This is the load-carrying underside of a plug-in server drive, 300,000 a year. Measuring x from the centreline, y from the plug's tips and z from the mounting face, its tray needs M3 threads at x ±30.86, y 14.00 and 90.60, plus side threads at z 3.00, across a width of 69.85 ±0.25 mm. A 1.2 mm circuit board lies at z 3.9, with a 2.5 mm hole at (23.5, 14) and a lengthwise slot at (26.5, 83.8); a heat sink above repeats both from z 5.4. The board brings 59 N along y at x -4.8; chips down to z 2.7 shed 11 W through gap filler. M2 screws arrive from above at (-29.4, 3), (30.8, 3) and (±26.5, 94.7), ending at z 0.7. The plug fills x -26.2 to 27.6 up to y 7.3. A sheet lid presses inward at x ±33.4, z 8.35, and must be earthed to the tray.

The part needs threads, seats, pins and a heat-spreading floor in one piece, so I die cast it in aluminium A380.

The floor is 1.2 mm thick with its inner face at z 1.6, which leaves 1.1 mm for filler under the chips. Seats at z 3.9 carry the board at the four screws. Two 2.4 mm pins rise to z 7.3, through the board and into the heat sink. The hole's pin takes the 59 N and, from its offset, 24 N sideways, which bend it at about 28 MPa.

Draft tilts the outer walls, so four lands stand 0.4 mm below the face and slightly proud of the sides. Only these are machined to 69.85 mm. They stay bare and earth the part to the tray.

The side walls continue upward as laps to z 9.3, faced at x ±33.4 for the lid to press on. Bottom and side M3 holes cross, which shortens the whole thread underneath.

CAD program (FreeCAD, mm):

```python
"""Base."""

import FreeCAD as App
import Part
from FreeCAD import Vector
from math import atan2, degrees, radians, tan

WIDTH, LENGTH = 69.85, 99.8
HEIGHT = 14.75  # SFF-8201 allows 14.5 to 15
MOUNT_X, STATIONS, SIDE_HOLE_Z = 30.86, (14, 90.6), 3  # SFF-8201 bottom holes, and side holes
M3, M3_DRILL, M3_MOUTH = 3, 2.5, 3.6
BOTTOM_DEPTH, SIDE_DEPTH, TAP_ROOM, DRILL_POINT = 3.8, 4.4, 0.8, 140
M2 = 2
M2_MOUTH = 2.3
FRONT_SCREWS = [(-29.4, 3), (30.8, 3)]
REAR_SCREWS = [(-26.5, 94.7), (26.5, 94.7)]
SCREWS = FRONT_SCREWS + REAR_SCREWS
PINS = [(23.5, 14), (26.5, 83.8)]
PIN_D = 2.4
PIN_TOP = 7.3
PIN_R = 0.6
PIN_BOSS = 4.4
HALF, FRONT, FACE, RIM = 34.6, 0.4, 0.4, 6  # half width between the lands, front edge, outer face, parting line
FRONT_R, REAR_R, CUTOUT_R, EDGE_R = 0.8, 2, 0.5, 0.25
FLOOR, WALL, SIDE_WALL, CORNER_WALL, FLOOR_R, POCKET_R = 1.6, 1.8, 2.2, 1.1, 0.8, 1.2
OUTER_DRAFT, INNER_DRAFT, STOCK = 2, 4, 0.25
LAND_W, LAND_CHAMFER = 5.3, 0.6
BOSS_W = 6
LAP_X, LAP_Y, LAP_TOP, LAP_STOCK = 33.4, (8, 97.5), 9.3, 0.4  # the side walls rise inside the cover's skirts
REAR_LAP, REAR_LAP_TOP = 1.05, 7.2  # the rear wall rises outside its flange
SEAT, FRONT_SEAT, REAR_SEAT = 3.9, 5, (23.8, 91.8)  # board seats: height, front ones' end, rear ones' corner
PLUG_CUTOUT = [(-26.6, FRONT), (-26.6, 6.4), (-25.5, 7.5), (-21.5, 7.5), (-21.5, 6.4), (11.7, 6.4), (11.7, 7.5),
               (16, 7.5), (17.4, 6.1), (28.3, 6.1), (28.3, FRONT)]
WINDOW = [(21.8, 95.1), (14.7, 95.1), (12.5, 92.9), (9.7, 92.9), (9.7, 97.3), (13.1, 97.3)]
WINDOW_R, NOTCH_Z = 0.9, 4.4
BOARD_GAP = 0.5
COVER_FRONT = FRONT
LIP = 1.9
FRONT_PILLAR = (COVER_FRONT + LIP + 0.15, 7)
MOUNTS = [(s * MOUNT_X, y) for y in STATIONS for s in (-1, 1)]
UP = Vector(0, 0, 1)


def span(u0, u1, v0, v1):
    return [(u0, v0, 0), (u1, v0, 0), (u1, v1, 0), (u0, v1, 0)]


def mirrored(side):
    return [(-x, y, r) for x, y, r in reversed(side)]


def rounds(corners, z, grow):
    """The corner arcs of a counterclockwise outline of (x, y, radius), with its sides moved out by grow.

    Each is (start, end, center, radius, first angle, sweep); a sharp corner has no radius.
    """
    arcs = []
    for (x0, y0, _), (x, y, r), (x1, y1, _) in zip(corners[-1:] + corners[:-1], corners, corners[1:] + corners[:1]):
        u = Vector(x - x0, y - y0, 0).normalize()
        v = Vector(x1 - x, y1 - y, 0).normalize()
        turn, k = u.cross(v).z, 1 + u.dot(v)
        side = 1 if turn > 0 else -1
        corner = Vector(x + grow * (u.y + v.y) / k, y - grow * (u.x + v.x) / k, z)
        radius = r + side * grow if r else 0
        reach = radius * abs(turn) / k
        start, end = corner - u * reach, corner + v * reach
        center = start + Vector(-u.y, u.x, 0) * (side * radius)
        if radius and arcs and (start - arcs[-1][1]).Length < 1e-6:  # two quarters make one round end
            start = arcs.pop()[0]
        first, last = (start, end) if side > 0 else (end, start)
        a, b = (degrees(atan2(p.y - center.y, p.x - center.x)) for p in (first, last))
        arcs.append((start, end, center, radius, a, (b - a) % 360))
    return arcs


def drafted(corners, start, z, angle):
    """A level outline drawn up or down from start to the height z; a positive angle narrows it on the way up."""
    low, high = min(start, z), max(start, z)
    bottom, top = [rounds(corners, level, (start - level) * tan(radians(angle))) for level in (low, high)]
    faces = []
    for i in range(len(bottom)):
        corners_of_side = [bottom[i - 1][1], bottom[i][0], top[i][0], top[i - 1][1]]
        faces.append(Part.Face(Part.makePolygon(corners_of_side + corners_of_side[:1])))
        _, _, center, radius, a, sweep = bottom[i]
        if radius:
            cone = Part.makeCone(radius, top[i][3], high - low, center, UP, sweep).rotated(center, UP, a)
            faces += [f for f in cone.Faces if isinstance(f.Surface, Part.Cone)]
    for arcs in (bottom, top):
        edges = []
        for i, (begin, _, center, radius, a, sweep) in enumerate(arcs):
            edges.append(Part.LineSegment(arcs[i - 1][1], begin).toShape())
            if radius:
                edges.append(Part.makeCircle(radius, center, UP, a, a + sweep))
        faces.append(Part.Face(Part.Wire(edges)))
    return Part.Solid(Part.Shell(faces))


def fillet_bottom(solid, radius):
    bottom = min(solid.Faces, key=lambda f: f.CenterOfMass.z)
    return solid.makeFillet(radius, bottom.Edges)


def base_pocket():
    """The hollow of the base: down to the board's seats, and between them down to the floor."""
    inner, rear, w = HALF - SIDE_WALL, LENGTH - WALL, BOSS_W / 2
    front_boss, rear_boss = [
        [(inner, y - w, POCKET_R), (MOUNT_X - w, y - w, w), (MOUNT_X - w, y + w, w), (inner, y + w, POCKET_R)]
        for y in STATIONS
    ]

    x, y = REAR_SEAT[0], STATIONS[1] - w
    side = [(inner, FRONT_SEAT, POCKET_R)] + front_boss
    side += [(u, v, POCKET_R) for u, v in [(inner, y), (MOUNT_X - w, y), (MOUNT_X - w, REAR_SEAT[1]), REAR_SEAT, (x, rear)]]
    lower = side + mirrored(side)
    pocket = fillet_bottom(drafted(lower, RIM, FLOOR, -INNER_DRAFT), FLOOR_R)

    # room over the front seats, open to the front
    front = FRONT_PILLAR[1] + BOARD_GAP
    pocket = pocket.fuse(drafted(span(WALL - HALF, HALF - CORNER_WALL, -3, front), RIM, SEAT, -INNER_DRAFT))

    # room over the rear seats, around the rear bosses; it replaces the top of the lower hollow there
    reach, edge = MOUNT_X + 0.07, MOUNT_X + 0.29  # both end on the flat front of the boss
    pocket = pocket.cut(Part.makeBox(2 * reach, LENGTH, HEIGHT, Vector(-reach, y - 2.6, SEAT)))
    side = [(edge, y - 3.6, 0), (edge, y, 0)] + rear_boss[1:] + [(inner, rear, POCKET_R)]
    pocket = pocket.fuse(drafted(side + mirrored(side), RIM, SEAT, -INNER_DRAFT)).removeSplitter()

    # bosses under the pins
    depth = SEAT - FLOOR
    boss = Part.makeCone(PIN_BOSS / 2 + depth * tan(radians(INNER_DRAFT)), PIN_BOSS / 2, depth)
    for u, v in PINS:
        pocket = pocket.cut(boss.translated(Vector(u, v, FLOOR)))
    return pocket


def base_skin():
    """The outside of the base, with machining stock on the lands."""
    plan = [(x, y, FRONT_R if y == FRONT else CUTOUT_R) for x, y in [(-HALF, FRONT), *PLUG_CUTOUT, (HALF, FRONT)]]
    plan += [(HALF, LENGTH, REAR_R), (-HALF, LENGTH, REAR_R)]
    skin = fillet_bottom(drafted(plan, RIM, FACE, -OUTER_DRAFT), EDGE_R)

    w, out = LAND_W / 2, WIDTH / 2 + STOCK - MOUNT_X
    land = drafted(
        [(out - LAND_CHAMFER, -w, 0), (out, LAND_CHAMFER - w, 0), (out, w - LAND_CHAMFER, 0), (out - LAND_CHAMFER, w, 0),
         (-w, w, w), (-w, -w, w)],
        -STOCK, RIM, -OUTER_DRAFT,
    )
    for x, y in MOUNTS:
        skin = skin.fuse(land.rotated(Vector(0, 0, 0), UP, 0 if x > 0 else 180).translated(Vector(x, y, 0)))
    return skin.removeSplitter()


def base_casting():
    # the window runs on through the rear wall as a notch
    left, right = WINDOW[-1][0], WINDOW[0][0]
    window = [(x, y, WINDOW_R) for x, y in reversed(WINDOW)]
    window += [(right, LENGTH, WINDOW_R), (right + 2, LENGTH, 0), (right + 2, LENGTH + 2, 0),
               (left - 2, LENGTH + 2, 0), (left - 2, LENGTH, 0), (left, LENGTH, WINDOW_R)]
    casting = base_skin().cut(base_pocket()).cut(drafted(window, FACE, NOTCH_Z, INNER_DRAFT))

    inner, outer = HALF - SIDE_WALL, LAP_X + LAP_STOCK
    for side_lap in (span(-outer, -inner, *LAP_Y), span(inner, outer, *LAP_Y)):
        casting = casting.fuse(drafted(side_lap, RIM, LAP_TOP, OUTER_DRAFT))
    rear_lap = span(REAR_R - HALF, HALF - REAR_R, LENGTH - REAR_LAP, LENGTH)
    casting = casting.fuse(drafted(rear_lap, RIM, REAR_LAP_TOP, OUTER_DRAFT))

    height = PIN_TOP - SEAT
    pin = Part.makeCone(PIN_D / 2, PIN_D / 2 - height * tan(radians(OUTER_DRAFT)), height)
    pin = pin.makeFillet(PIN_R, max(pin.Faces, key=lambda f: f.CenterOfMass.z).Edges)
    for x, y in PINS:
        casting = casting.fuse(pin.translated(Vector(x, y, SEAT)))
    return casting


def mounting_hole(depth):
    """A chamfered M3 hole, tapped to depth and drilled deeper."""
    drilled, point = depth + TAP_ROOM, M3_DRILL / 2 / tan(radians(DRILL_POINT / 2))
    profile = [(0, 0), (M3_MOUTH / 2, 0), (M3 / 2, (M3_MOUTH - M3) / 2), (M3 / 2, depth), (M3_DRILL / 2, depth),
               (M3_DRILL / 2, drilled), (0, drilled + point), (0, 0)]
    face = Part.Face(Part.makePolygon([Vector(r, 0, z) for r, z in profile]))
    return face.revolve(Vector(0, 0, 0), UP, 360)


base = base_casting()
base = base.common(Part.makeBox(WIDTH, 3 * LENGTH, HEIGHT, Vector(-WIDTH / 2, -1.5 * LENGTH, 0)))  # faced lands
for s in (-1, 1):  # faced laps
    x = s * (LAP_X + SIDE_WALL / 2) - SIDE_WALL / 2
    base = base.cut(Part.makeBox(SIDE_WALL, LENGTH, HEIGHT, Vector(x, 0, RIM)))
base = base.removeSplitter()

bottom_hole, side_hole = mounting_hole(BOTTOM_DEPTH), mounting_hole(SIDE_DEPTH)
for x, y in MOUNTS:
    base = base.cut(bottom_hole.translated(Vector(x, y, 0)))
for y in STATIONS:
    for s in (-1, 1):
        hole = side_hole.rotated(Vector(0, 0, 0), Vector(0, 1, 0), -90 * s)
        base = base.cut(hole.translated(Vector(s * WIDTH / 2, y, SIDE_HOLE_Z)))

# the M2 holes are cut and countersunk from below
screw_hole = Part.makeCylinder(M2 / 2, RIM).fuse(Part.makeCone(M2_MOUTH / 2, 0, M2_MOUTH / 2))
for x, y in SCREWS:
    base = base.cut(screw_hole.translated(Vector(x, y, FACE)))

result = base
Part.show(result)
```
